A 400 kVA three-phase transformer has a core with three upright limbs, 340 mm apart. We need the yoke that joins them; the same part goes at top and bottom, so 240 a year.

The limbs are built in steps to fill a round coil. Their strips are 170 mm wide through the middle 58 mm of the stack, then 150 out to 98, 120 out to 134 and 80 out to 160 mm. The outer limbs end in a 45 degree mitre and the middle one in a 90 degree point. In every second book of strips, all three reach 10 mm further into the yoke.

Flat boards that press the coils bear on the yoke's window side. Clamps squeeze the stack from both faces. Their bolts pass beyond its ends, and their spacers begin 454 mm from the middle.

The windings give 7.96 V a turn at 50 Hz, and flux density should stay at or below 1.7 T. The top yoke goes in after the coils. The core runs in hot oil. We have shears, but no press dies.

The yoke carries the limbs' flux, so it copies their steps: packets 170, 150, 120 and 80 mm wide, 160 mm thick in all. That is 22 260 mm² of section. With 96% of it steel, the flux density is 7.96 / (4.44 x 50 x 0.02226 x 0.96) = 1.68 T.

The strips are grain-oriented steel, 0.3 mm thick, which conducts flux best along its length. The ends are therefore mitred at 45 degrees, so that flux turns the corner with little travel across the grain. A 90 degree notch takes the middle limb's point. Every cut is straight: a guillotine shear makes the ends, and a corner-notching shear the notch.

Every second book of strips is cut 10 mm shorter at each joint. The joints then overlap, and flux can pass a gap through the neighbouring strip. It also lets the top yoke be laced in once the coils are on.

A book is only two strips thick, 0.6 mm of steel, so nearly every strip has a neighbour that bridges its gap. In books of 6.5 to 14.5 mm, which is 21 to 46 strips, most would lie between strips with a gap at the same place. The yoke has 256 books, 128 to each side of the stack's middle. The limbs' books have to match them in thickness and order, which is asked of the limbs' designer.

All packets are flush on the window side, which gives the boards a flat seat. The longest strip is 850 mm. It ends 29 mm short of the bolts' spacers, so no bolt pierces the steel.

CAD program (CadQuery, mm):

```python
"""Yoke. Mitred, and notched for the middle limb; its packets lie flush toward the windows, on z = 0."""

import cadquery as cq

PACKETS = ((170, 58), (150, 98), (120, 134), (80, 160))  # width and stack of the core's steps
LIMB_PITCH = 340
CORE_LAP = 10
BOOK = 0.625  # two strips of 0.3, with 96% steel


def laminate(sheet):
    """Stacks the core's packets along y in books, whose joints lap in turn. sheet(width, lap) gives a strip's corners."""
    core = cq.Workplane()
    inner, laps = 0, (0, CORE_LAP)  # laps: of the next book to either side of the middle
    for width, stack in PACKETS:
        count = round((stack - inner) / 2 / BOOK)
        book = (stack - inner) / 2 / count
        for k in range(count):
            for y, lap in zip((inner / 2 + k * book, -inner / 2 - (k + 1) * book), laps):
                core.add(cq.Workplane("XZ").workplane(offset=y).polyline(sheet(width, lap)).close().extrude(book))
            laps = laps[::-1]
        inner = stack
    return core.combine()


def yoke_strip(width, lap):
    half = [(width / 2 + lap, 0), (LIMB_PITCH - width / 2 - lap, 0), (LIMB_PITCH + width / 2 - lap, width)]
    return [(0, width / 2 + lap), *half, *[(-x, z) for x, z in half[::-1]]]


result = laminate(yoke_strip)
```
